A cast cable duct on the side of a robot's elbow is open outward for threading the harness. It needs a lid. Places are (x, z) in mm from the elbow's hinge axis.

1. The duct's rim is flat. Its outline is two circles joined by tangents: radius 80 at (0, 0) and radius 53 at (−99, 172). The opening lies 15 mm inside it.
2. M5 threads at (72, 0), (36, 71), (−14, 136), (−64.5, 200.9), (−121.5, 211), (−141.3, 156.6), (−108, 75), (−77, 0), (−36, −62.4) and (36, −62.4).
3. A 1 mm nitrile gasket must stay squeezed between the screws, watertight to 1 m, in coolant.
4. The elbow swings 0.9 m from the shoulder, whose drive has little torque to spare: keep it light.
5. Sheet in stock: 3.04 and 6.35 mm. 150 a year.

Two needs pull apart here: a stiff lid for the gasket and a light one for the shoulder. The screws stand up to 88 mm apart, too far for 3 mm sheet to hold the rubber down between them, so the lid is 6.35 mm thick.

In steel that would weigh about 2.0 kg. Aluminium 5052 brings it to 0.7 kg and resists coolant well. It is only a third as stiff as steel of the same thickness, but still three times as stiff as 3.04 mm steel sheet.

The lid repeats the rim's teardrop, 332 mm long and 160 mm wide, so nothing stands out to snag. Ten 5.5 mm holes match the threads. It stays flat, with no ribs or folds, so the laser cuts it in one pass without tooling.

The model, in FreeCAD:

```python
"""Duct lid."""

import math
import FreeCAD as App
import Part
from FreeCAD import Vector

CLEARANCE = {3: 3.4, 4: 4.5, 5: 5.5, 6: 6.6, 8: 9, 10: 11, 12: 13.5, 16: 17.5, 20: 22}  # ISO 273 medium


def point(at, level):
    u, v = at
    return Vector(u, level, v)


def polar(radius, angle, centre=(0, 0)):
    return centre[0] + radius * math.cos(math.radians(angle)), centre[1] + radius * math.sin(math.radians(angle))


THICK_SHEET = 6.35
RUBBER_SHEET, SQUEEZED = 1, 0.8  # gaskets and O-rings are drawn free; they sit at this share of their thickness
GASKET = RUBBER_SHEET * SQUEEZED
ELBOW_DUCT_FACE = -305
TEARDROP = [(0, 0, 80), (-99, 172, 53)]
DUCT_LID_SCREWS = [*(polar(72, a) for a in (0, 240, 300)), (36, 71), (-14, 136), (-77, 0), (-108, 75),
                   *(polar(45, a, TEARDROP[1][:2]) for a in (40, 120, 200))]


def chain(circles, level):
    """Circles joined by their tangents; a negative radius is a hollow."""
    normals = [math.degrees(math.atan2(b[1] - a[1], b[0] - a[0]) - math.acos((a[2] - b[2]) / math.dist(a[:2], b[:2])))
               for a, b in zip(circles, circles[1:] + circles[:1])]
    arcs = []
    for k, (u, v, r) in enumerate(circles):
        sweep = (normals[k] - normals[k - 1]) % 360 - (360 if r < 0 else 0)
        arcs.append([point(polar(r, normals[k - 1] + sweep * share, (u, v)), level) for share in (0, 0.5, 1)])
    edges = []
    for arc, following in zip(arcs, arcs[1:] + arcs[:1]):
        edges.append(Part.Arc(*arc).toShape())
        edges.append(Part.LineSegment(arc[-1], following[0]).toShape())
    return Part.Face(Part.Wire(edges))


under = ELBOW_DUCT_FACE - GASKET
head = under - THICK_SHEET

lid = chain(TEARDROP, head).extrude(Vector(0, under - head, 0))
holes = [Part.makeCylinder(CLEARANCE[5] / 2, ELBOW_DUCT_FACE - head, point(at, head), Vector(0, 1, 0))
         for at in DUCT_LID_SCREWS]

result = lid.cut(holes)
Part.show(result)
```
